- Turns the upright axis of a robot arm, by a toothed belt from a stepper motor.
- Datum: the axis, with z = 0 at the lower end face of a hollow aluminium spindle, z up.
- Spindle: 43.5 mm across from z 0 to 3, with an 18 mm bore that must stay open for cables.
- Four M4 screws come from below on a 32 mm circle, at 45° to the axes, and hold pulley and spindle to the turret above. A 5 mm dowel on the same circle, at 90°, stands out 5 mm below the spindle.
- Belt: GT2, 2 mm pitch, 6 mm wide, its middle at z -3.7. The ratio needs 100 teeth.
- Room: fixed faces at z -9 and z 3; spacers stand 43 mm from the axis.
- Load: 2.8 N m at peak, either way; swings ±170°.
- Indoors, 100 a year.

At 100 teeth the pulley is 63.2 mm across, so 2.8 N m pulls the belt with 2.8 / 0.032 = 88 N, spread over many teeth. Solid printed PETG bears that, and a bought pulley of this size would still need its bore and holes reworked.

The height is tight, so everything nests. The pulley runs from z -8.4 to 2.4, and a recess 2.4 mm deep fits over the spindle's end and centres it. The screw heads sink 4.4 mm into the underside, which leaves 4 mm of plastic under them.

The dowel takes the torque if the screws' clamping slips. Its hole is a radial slot: tight in the direction of turning, with 0.8 mm of play toward the centre for shrinkage.

It prints lower flange down. The upper flange has a 45° underside, so it needs no support and guides the belt back. The teeth have 7.4 mm between flanges for the 6 mm belt.

The model, in build123d:

```python
"""Base pulley. Centres on the spindle's flange.
Drawn at its height in the robot: the spindle's lower end, z = 0 in the brief, lies at SPINDLE_Z = 122."""

from math import atan2, cos, degrees, pi, radians, sin
from build123d import *

FIT = 0.2  # the recess is so much wider than the spindle's end
LEAD = 0.5
DRIFT = 0.8  # play of the dowel's slot along the radius, for shrinkage
CLEAR = {2: 2.4, 2.5: 2.9, 3: 3.4, 4: 4.5}
HEAD_ROOM = {2.5: 5, 3: 6.2, 4: 8}
JOINT_SHOULDER = 43.5
BELT_PITCH = 2
BIG_TEETH = 100
PULLEY_Z = 113.6
PULLEY_WIDE = 7.4
SPINDLE_Z = PULLEY_Z + 1 + PULLEY_WIDE
SPINDLE_BORE = 18
SPINDLE_CIRCLE = 32
SPINDLE_SEAT = 118
DOWEL_D = 5
DOWEL_SEAT = DOWEL_D + 0.1
CUT, CENTRE = Mode.SUBTRACT, [(0, 0)]


def circle_of(d, count, start=0):
    return [(d / 2 * cos(radians(start + 360 * k / count)), d / 2 * sin(radians(start + 360 * k / count))) for k in range(count)]


def prism(sketch, a, b, on=Plane.XY, mode=Mode.ADD):
    extrude(on.offset(a) * sketch, b - a, dir=on.z_dir, mode=mode)


def rod(d, a, b, at=CENTRE, on=Plane.XY, mode=Mode.ADD):
    with BuildSketch(mode=Mode.PRIVATE) as s:
        with Locations(*at):
            Circle(d / 2)
    prism(s.sketch, a, b, on, mode)


def bore(d, a, b, at=CENTRE, on=Plane.XY):
    rod(d, a, b, at, on, CUT)


def lead_in(d, z, way, at=CENTRE, on=Plane.XY, size=LEAD):
    """Chamfers the mouth at z of a bore that runs on along way (1 or -1)."""
    radii = (d / 2 + size, d / 2)[::way]
    with Locations(*[on.location * Pos(x, y, z + way * size / 2) for x, y in at]):
        Cone(*radii, size, mode=CUT)


def seat(d, a, b, at=CENTRE, on=Plane.XY):
    """A bore with a lead-in at its mouth a."""
    bore(d, a, b, at, on)
    lead_in(d, a, 1 if b > a else -1, at, on)


def drift_slots(d, play, a, b, at, toward=(0, 0), on=Plane.XY, lead=0):
    """Holes drawn out by play along the line to the place that locates the piece; lead chamfers their mouths at a."""
    for x, y in at:
        slot, mouth = (slots([(x, y)], wide + play, wide, degrees(atan2(y - toward[1], x - toward[0]))) for wide in (d, d + 2 * lead))
        prism(slot, a, b, on, CUT)
        if lead:
            loft([on.offset(a) * mouth, on.offset(a + (lead if b > a else -lead)) * slot], mode=CUT)


def screw_holes(size, top, head, bottom, at, on=Plane.XY):
    """Counterbored clearance holes: open at top, the head bears at head."""
    bore(CLEAR[size], head, bottom, at, on)
    bore(HEAD_ROOM[size], top, head, at, on)


def outline(points, r=0):
    with BuildSketch(mode=Mode.PRIVATE) as s:
        with BuildLine():
            Polyline(*points, close=True)
        make_face()
        if r:
            fillet(s.vertices(), r)
    return s.sketch


def slots(at, long, wide, angle=0):
    with BuildSketch(mode=Mode.PRIVATE) as s:
        with Locations(*at):
            SlotOverall(long, wide, rotation=angle)
    return s.sketch


def turned(profile):
    """Revolves (radius, z) points about Z."""
    revolve(Plane.XZ * outline(profile), Axis.Z)


def pulley_d(teeth):
    return teeth * BELT_PITCH / pi - 0.5


SPINDLE_AT, SPINDLE_DOWEL_AT = circle_of(SPINDLE_CIRCLE, 4, 45), circle_of(SPINDLE_CIRCLE, 1, 90)


def belt_teeth(teeth, z):
    """The lower flange and the teeth of a GT2 pulley, from z up."""
    d = pulley_d(teeth)
    with BuildSketch(mode=Mode.PRIVATE) as wheel:
        Circle(d / 2)
        with PolarLocations(d / 2 - 0.2, teeth):
            Circle(0.58, mode=CUT)
    prism(wheel.sketch, z + 1, z + 1 + PULLEY_WIDE)
    rod(d + 3, z, z + 1)


r, top = pulley_d(BIG_TEETH) / 2, SPINDLE_Z + 2.4
with BuildPart() as pulley:
    belt_teeth(BIG_TEETH, PULLEY_Z)
    turned([(0, SPINDLE_Z), (r - 0.9, SPINDLE_Z), (r + 1, top - 0.5), (r + 1, top), (0, top)])
    seat(JOINT_SHOULDER + FIT, top, SPINDLE_Z)
    seat(SPINDLE_BORE, PULLEY_Z, SPINDLE_Z)
    screw_holes(4, PULLEY_Z, SPINDLE_SEAT, SPINDLE_Z, SPINDLE_AT)
    drift_slots(DOWEL_SEAT, DRIFT, SPINDLE_Z, PULLEY_Z, SPINDLE_DOWEL_AT, lead=LEAD)

result = pulley.part
```
